A cap goes over the cleaner's tip. It keeps dust off, and guides loose plugs to the tape. Datum: nozzle axis, x 0 at the nozzle's shoulder, x forward.
- Nose: 9.54×4.94, x 3.2 to 11.2; tape face at x 11.5. Both broad sides have a dimple at x 3.8, 3.6 wide and 0.35 deep. Release: 3 to 10 N.
- Loose plug: nose 9.49–9.59×4.89–4.99, with a key that needs 5.7–5.9 overall, 2.9 wide, centred at z −1.6. Its sleeve stops at the cap's mouth, with the ferrule 8 to 9 ahead; the tape must yield at least 0.8.
- Cover: swings 180° on 1.4 pivots at (3, −5.2), |z| 5 to 6, at the ends of a bar up to 1.6 thick. They have flats 1.0 apart, which line up with y only when half open. Its hook needs a catch at the mouth's +y side.
- Parking rib on the grip: web 2.3 thick, 1.8 high, under a 3.8 head.

200,000 a year.

A cap with a spring tongue and snap-in pivots wants a tough, flexible plastic: PP, injection moulded.

The nearest ferrule stands 8 mm ahead of its sleeve. To move the tape 0.8 mm, the mouth must lie 7.2 mm beyond the tape, at x 18.7.

Two cores meet at x 3.8, where the bore is narrowest and fits the nose closely. It is 9.7 × 5.1 mm at 8 mm from the mouth. Draft opens it to about 9.84 × 5.24 mm behind the mouth's chamfer, so a plug starts a little loose.

The keyway is 3.1 mm wide at the mouth, and draft takes it down to 2.92 mm at its end. If it were 2.9 mm wide at the mouth, it would end at 2.72 mm, 0.18 mm less than the key needs.

A tongue 6.6 mm long, 6.2 mm wide and about 1.15 mm thick carries a bump for the dimple. Bending it 0.33 mm takes about 5 N; the release force is to be tested.

The lugs' holes open through 0.85 mm slots, which the pivots' 1.0 mm flats snap past. Gussets pinch the cover when it is open. A 0.5 mm bead at the mouth catches its hook.

Opposite the tongue, a slot 2 mm wide springs onto the 2.3 mm parking web.

The part in FreeCAD (millimetres):

```python
"""Guide cap."""

import FreeCAD as App
import Part
from FreeCAD import Vector
from math import acos, atan2, cos, degrees, dist, radians, sin, tan

DRAFT = 0.6
PLAY = 0.15
NOSE_W = 4.94
NOSE_L = 8
CAP_R, CAP_W, CAP_L, CAP_SLOT, SOCKET_D, SOCKET_W = 6.3, 8.4, 18.7, (6.6, 2), 9.7, 5.1
KEYWAY_H, KEYWAY_W, KEYWAY_Z = 5.75, 3.1, -1.6  # wide enough at the mouth that draft leaves the key its 2.9 at the end
TONGUE_X, TONGUE_W, TONGUE_T, TONGUE_GAP = (3, 9.6), 6.2, 1.2, 0.9  # behind the cover; about 5 N bends it clear of the dimple
BUMP_X, BUMP_H, BUMP_W = 3.8, 0.35, 3  # on the tongue, for a dimple in the nose
PIVOT = (3, -5.2)
PIVOT_HOLE = 1.55
BAR_D = 1.6
LUG_SLOT = 0.85
LUG_R, LUG_Z, LUG_ROOT, LUG_PINCH = 1.5, (5.1, 6), -3.3, 0.22
CAP_RIM = CAP_W / 2 - (CAP_L - PIVOT[0]) * tan(radians(DRAFT))
BEAD_L = 0.9
BEAD_H = 0.5
BEAD_RAMP = 0.3
BEAD_W = 7


def polar(centre, r, angle):
    return centre[0] + r * cos(radians(angle)), centre[1] + r * sin(radians(angle))


def heading(a, b):
    return degrees(atan2(b[1] - a[1], b[0] - a[0]))


def block(x, y, z):
    """A box between two x, two y and two z."""
    size = [v[1] - v[0] for v in (x, y, z)]
    return Part.makeBox(*size, Vector(x[0], y[0], z[0]))


def both(size):
    return -size / 2, size / 2


def mirrored(points):
    """The points, and back along their mirror image below the local x axis."""
    return points + [(a, -b) for a, b in reversed(points)]


def outline(points):
    """The flat face within those points in space."""
    points = [Vector(*p) for p in points]
    return Part.Face(Part.makePolygon(points + points[:1]))


def prism(points, origin, height):
    """An outline in x and y from that origin, extruded upward."""
    x, y, z = origin
    return outline([(x + a, y + b, z) for a, b in points]).extrude(Vector(0, 0, height))


def turned(points):
    """An outline in x and y, revolved about the x axis."""
    return outline([(a, b, 0) for a, b in points]).revolve(Vector(0, 0, 0), Vector(1, 0, 0), 360)


def barrel():
    """A circle with two flats, the section of an MPO plug: straight up to the pivot, then drafted."""
    side = lambda half: [(CAP_L, half - CAP_W / 2 + CAP_RIM), (PIVOT[0], half), (0, half)]
    body = turned([(0, 0), (CAP_L, 0), *side(CAP_R)])
    return body.common(prism(mirrored(side(CAP_W / 2)), (0, 0, -CAP_W), 2 * CAP_W))


def flare(length):
    """How much a side of a long core grows over that length."""
    return length * tan(radians(0.52))


def bump(y):
    """The bump on the cap's tongue at that y: a long ramp to go on, a steep one to hold."""
    points = [(-0.75, -0.05), (BUMP_H + 0.15, -0.05), (0.1, BUMP_H), (-0.1, BUMP_H)]
    return prism(points, (BUMP_X, y, -BUMP_W / 2), BUMP_W)


def cap_socket():
    """The cap's bore: the standard's size where the plug's nose ends, and narrowest at the tongue's bump."""
    more = lambda x: flare(abs(x - BUMP_X) + BUMP_X - CAP_L + NOSE_L)
    side = lambda half: [(CAP_L, half + 0.25), *[(x, half + more(x)) for x in (CAP_L - 0.5, BUMP_X, 0.8)], (0, half + 0.25)]
    bore = turned([(0, 0), (CAP_L, 0), *side(SOCKET_D / 2)])
    flats = prism(mirrored(side(SOCKET_W / 2)), (0, 0, -CAP_R), 2 * CAP_R)

    # the keyway narrows inward, in height and in width
    end = CAP_L - NOSE_L - 0.5
    narrower = (NOSE_L + 0.5) * tan(radians(DRAFT))
    h = KEYWAY_H - SOCKET_W / 2 + more(CAP_L)
    w = KEYWAY_W / 2
    keyway = prism([(CAP_L, 0), (CAP_L, h), (end, h - narrower), (end, 0)], (0, 0, -CAP_R), 2 * CAP_R)
    width = outline([
        (CAP_L, 0, KEYWAY_Z - w),
        (CAP_L, 0, KEYWAY_Z + w),
        (end, 0, KEYWAY_Z + w - narrower),
        (end, 0, KEYWAY_Z - w + narrower),
    ])
    keyway = keyway.common(width.extrude(Vector(0, CAP_W, 0)))
    return bore.common(flats).fuse(keyway).cut(bump(-SOCKET_W / 2 - more(BUMP_X)))


x, y = PIVOT

# two forked lugs, with gussets toward the rear
root = (-x, LUG_ROOT - y)
tangent = polar((0, 0), LUG_R, heading((0, 0), root) + degrees(acos(LUG_R / dist((0, 0), root))))
pivot = (x, y, -LUG_Z[1])
lug_l = 2 * LUG_Z[1]

r = LUG_SLOT / 2
end = (PIVOT_HOLE + 0.8) / 2 - r
a, b, c, d = Vector(r, end, 0), Vector(-r, end, 0), Vector(-r, -end, 0), Vector(r, -end, 0)
slot = Part.Wire([
    Part.Arc(a, Vector(0, end + r, 0), b).toShape(),
    Part.LineSegment(b, c).toShape(),
    Part.Arc(c, Vector(0, -end - r, 0), d).toShape(),
    Part.LineSegment(d, a).toShape(),
])
slot = Part.Face(slot).extrude(Vector(0, 0, lug_l))
slot.translate(Vector(*pivot))

cap = prism([(-x, -y), root, tangent, (LUG_R, 0), (LUG_R, -y)], pivot, lug_l)
cap = cap.fuse(Part.makeCylinder(LUG_R, lug_l, Vector(*pivot)))
cap = cap.cut(Part.makeCylinder(PIVOT_HOLE / 2, lug_l, Vector(*pivot)))
cap = cap.cut(slot)
cap = cap.cut(prism([(0, -0.4), (-LUG_R, -0.4 - LUG_R), (LUG_R, -0.4 - LUG_R)], pivot, lug_l))
cap = cap.cut(block((x - BAR_D / 2 - PLAY, CAP_L), (-CAP_W, 0), both(2 * LUG_Z[0])))

# the gussets pinch the open cover
opening = [(0, LUG_Z[0] - LUG_PINCH), (y, LUG_Z[0] - LUG_PINCH), (y - 0.7, LUG_Z[0]), (-CAP_W, LUG_Z[0])]
cap = cap.cut(outline([(0, a, b) for a, b in mirrored(opening)]).extrude(Vector(x, 0, 0)))

cap = cap.fuse(barrel())

# bead for the cover's hook
bead = prism(
    [(0, -0.1), (0, BEAD_H - 0.2), (-0.2, BEAD_H), (BEAD_RAMP - BEAD_L, BEAD_H), (-BEAD_L - 0.06, -0.1)],
    (CAP_L, CAP_RIM, -BEAD_W / 2),
    BEAD_W,
)
cap = cap.fuse(bead).cut(cap_socket())

# slot for the holder's web
centre = (CAP_SLOT[0] - CAP_SLOT[1] / 2, 0)
corners = [
    (0, -CAP_SLOT[1] / 2 - 0.1),
    polar(centre, CAP_SLOT[1] / 2, -89),
    polar(centre, CAP_SLOT[1] / 2, 89),
    (0, CAP_SLOT[1] / 2 + 0.1),
]
a, b, c, d = [Vector(u, 0, v) for u, v in corners]
web = Part.Wire([
    Part.LineSegment(a, b).toShape(),
    Part.Arc(b, Vector(CAP_SLOT[0], 0, 0), c).toShape(),
    Part.LineSegment(c, d).toShape(),
    Part.LineSegment(d, a).toShape(),
])
cap = cap.cut(Part.Face(web).extrude(Vector(0, CAP_W, 0)))

# the tongue is cut free, and thinned from outside
gap = block((TONGUE_X[0] - TONGUE_GAP, TONGUE_X[1]), (-CAP_W, 0), both(TONGUE_W + 2 * TONGUE_GAP))
gap = gap.cut(block(TONGUE_X, (-CAP_W, 0), both(TONGUE_W)))
cap = cap.cut(gap).cut(block(TONGUE_X, (-CAP_W, -NOSE_W / 2 - TONGUE_T), both(TONGUE_W)))

result = cap.removeSplitter()
Part.show(result)
```
